A balancing machine reads a rotor's unbalance with a force sensor, and one screw must press that sensor on the spindle housing with 3 kN. Measure along the screw from the sensor's cap, a hardened dome 12 mm across with a radius of 100 mm. The dome may bear off centre.

A steel yoke, tapped M16 x 1.5, reaches from 5 to 57 mm. A lock nut, 8 mm high and 24 mm across flats, sits on its far face. The fitter turns the screw about 30° past contact, then locks it. Drawn back by 4 mm, it must free the sensor.

In the sizing case the rotor pulls with 1.4 kN. The springs hold the housing upright and take a third of that, so the screw gets 1.4 kN x 2 / 3 = 0.9 kN more. Allow 4 kN, pulsing up to 2500 times a minute. The place is a dusty workshop at 5 to 40 °C. We need 60 a year.

The screw must set a force finely and carry 4 kN through a small contact. It is 42CrMo4, turned and threaded from hexagon bar. With a pitch of 1.5, a turn of 30° advances it 1.5 x 30 / 360 = 0.125 mm.

The tip is flat, so a dome that sits off centre still meets a square face. It is hardened and ground, because at 3 kN the dome touches on a spot only about 2.5 mm across. The plain tip is 13.7 mm in diameter, which passes through the yoke's thread, and 5 mm long, which bridges the gap to the yoke. There 4000 N / 147 mm² gives 27 N/mm².

The thread runs to 68 mm, 3 mm past the lock nut. A relief 4 mm long, with 1 mm radii, leads to the head. The head is 19 mm across flats and 22 over its corners, so a 24 mm ring spanner passes over it to the nut.

CAD program (OpenSCAD, mm):

```openscad
// Preload screw.

$fn = 96;

GROOVE_R = 1;
THREAD_RELIEF = 1.15;
PRELOAD_D = 16;
PRELOAD_L = 72;
PRELOAD_TIP = 5;  // the tip is hardened and ground
PRELOAD_NECK = 4;
PRELOAD_HEAD = 12;
PRELOAD_FLATS = 19;
PRELOAD_ROOT = PRELOAD_D / 2 - THREAD_RELIEF;

r = PRELOAD_D / 2;
root = PRELOAD_ROOT;
neck = PRELOAD_L - PRELOAD_NECK;

// Points of an arc about c, from angle a0 to a1.
function arc(c, radius, a0, a1, steps = 24) =
    [for (i = [0:steps])
        let (a = a0 + (a1 - a0) * i / steps)
        c + radius * [cos(a), sin(a)]];

// Revolves an outline of (radius, z) about z.
module turned(profile) {
    rotate_extrude() polygon(profile);
}

module hexagon(flats, z0, z1) {
    translate([0, 0, z0])
        linear_extrude(z1 - z0)
            circle(d = flats / cos(30), $fn = 6);
}

union() {
    // The shank runs on into the head.
    turned(concat(
        [[0, 0], [root, 0], [root, PRELOAD_TIP], [r, PRELOAD_TIP + r - root], [r, neck]],
        arc([root + GROOVE_R, neck + GROOVE_R], GROOVE_R, 270, 180),
        arc([root + GROOVE_R, PRELOAD_L - GROOVE_R], GROOVE_R, 180, 90),
        [[root + GROOVE_R, PRELOAD_L + PRELOAD_HEAD / 2], [0, PRELOAD_L + PRELOAD_HEAD / 2]]
    ));
    hexagon(PRELOAD_FLATS, PRELOAD_L, PRELOAD_L + PRELOAD_HEAD);
}
```
